Users bolt their samples to this plate, which rides on the moving carriage of a piezo stage. Depths are from its top face, x and y from its centre.

Loads up to 0.8 kg need four M2.5 threads on a 12 mm square and four M2 threads at x = 0, y = ±7 and ±12, each with 3 mm of full thread. Fragile parts lie right below, so no load screw may come through.

The carriage face is at depth 5.6, 24 x 10.9 mm, with M2 threads at (±10, ±3); the screw heads, 3.8 x 2, must end up below the top. Around the carriage, at the same depth, is a fixed frame. Its rim rises to depth 4.2 and is an octagon 30 across, corners cut by 8, 0.8 wide, its inner corners rounded to a radius of 3. The plate moves up to 0.14 mm along y and must never touch the frame. Mounting screws pass its corners on a 25 mm square, with 3.8 mm heads. Dry air; 300 a year.

The load threads spread over a fixed frame, yet only the carriage may carry the plate. So it stands on two lands, 4 wide and 10 long, around the M2 screws, and the rest hangs free.

The plate is 3.6 thick, which leaves a 0.6 mm slit above the rim. That is too thin for blind threads: holes drilled 4.4 deep would break through. A boss 1.6 deep fills the space inside the rim, with 0.4 mm clear below and around it, and leaves a 0.8 mm floor under every load hole. The holes are flat-bottomed and tapped 3.7 deep for about 3 of full thread.

Counterbores 2.4 deep sink the screw heads by 0.4. The outline repeats the frame's octagon, so the mounting screws pass.

I mill it from aluminium 6061-T6, which is light on the moving side: outline and holes from above, boss and lands from below. Both lands are cut in one pass to lie in one plane. It is then anodised, with lands and threads left bare.

The part in CadQuery (millimetres):

```python
"""Top plate. z points up from the underside of the 3.6 thick plate, so the top face, depth 0, is at z = 3.6."""

import cadquery as cq

M2 = (2, 0.4)
M2_5 = (2.5, 0.45)
M2_CLEAR, M2_CBORE = 2.2, 4.3
WIDTH, CORNER_CUT, EDGE_BREAK = 30, 8, 0.15
SLIT = 0.6  # between the plate and the frame's rim
LAND_W, CORNER_R = 4, 3  # width of the lands, and inner corners of the frame's rim
BODY_H = 8.4  # frame, up to the top of its rim
LEAF_H = 7  # carriage, up to its face
RIM = 0.8  # width of the frame's rim, which stands round the boss
PLATE_H = 3.6
BOSS_H = 1.6  # under the plate; it gives the load holes a floor, so that no screw reaches the fragile parts below
BOSS_BREAK = 0.6  # room for the cutter that breaks the plate's lower edge
TOP_GRID, TOP_CBORE_DEPTH = (20, 6), 2.4
LOAD_GRID = (12, 12)  # four M2.5 for the load
LOAD_ROW = [(0, y) for y in (-12, -7, 7, 12)]  # four M2 for the load
LOAD_TAP_DEPTH, LOAD_DRILL_DEPTH = 3.7, 4.4
LAND_DROP = BODY_H - LEAF_H + SLIT
BOSS_GAP = LAND_DROP - BOSS_H  # under the boss and round it


def corners(grid):
    return [(sx * grid[0] / 2, sy * grid[1] / 2) for sx, sy in ((-1, -1), (1, -1), (1, 1), (-1, 1))]


def core(thread):
    return thread[0] - thread[1]


def octagon():
    a = WIDTH / 2
    b = a - CORNER_CUT
    points = [(a, -b), (a, b), (b, a), (-b, a), (-a, b), (-a, -b), (-b, -a), (b, -a)]
    return cq.Workplane("XY").polyline(points).close()


def recess(height, gap=0):
    """The inside of the frame's rim, less a gap."""
    return (
        octagon()
        .offset2D(-RIM - gap, "intersection")
        .extrude(height)
        .edges("|Z")
        .fillet(CORNER_R - gap)
    )


def plate_lands():
    return (
        cq.Workplane("XY")
        .pushPoints([(-TOP_GRID[0] / 2, 0), (TOP_GRID[0] / 2, 0)])
        .slot2D(TOP_GRID[1] + LAND_W, LAND_W, 90)
        .extrude(-LAND_DROP)
    )


boss = recess(-BOSS_H, BOSS_GAP).faces("<Z").edges().chamfer(BOSS_BREAK)

plate = (
    octagon()
    .extrude(PLATE_H)
    .edges("#Z")
    .chamfer(EDGE_BREAK)
    .union(boss)
    .union(plate_lands())
    .faces(">Z")
    .workplane()
    .pushPoints(corners(TOP_GRID))
    .cboreHole(M2_CLEAR, M2_CBORE, TOP_CBORE_DEPTH)
)
for thread, places in ((M2_5, corners(LOAD_GRID)), (M2, LOAD_ROW)):
    plate = (
        plate.pushPoints(places)
        .cskHole(thread[0], thread[0] + 2 * EDGE_BREAK, 90, LOAD_TAP_DEPTH)
        .pushPoints(places)
        .hole(core(thread), LOAD_DRILL_DEPTH)
    )

result = plate
```
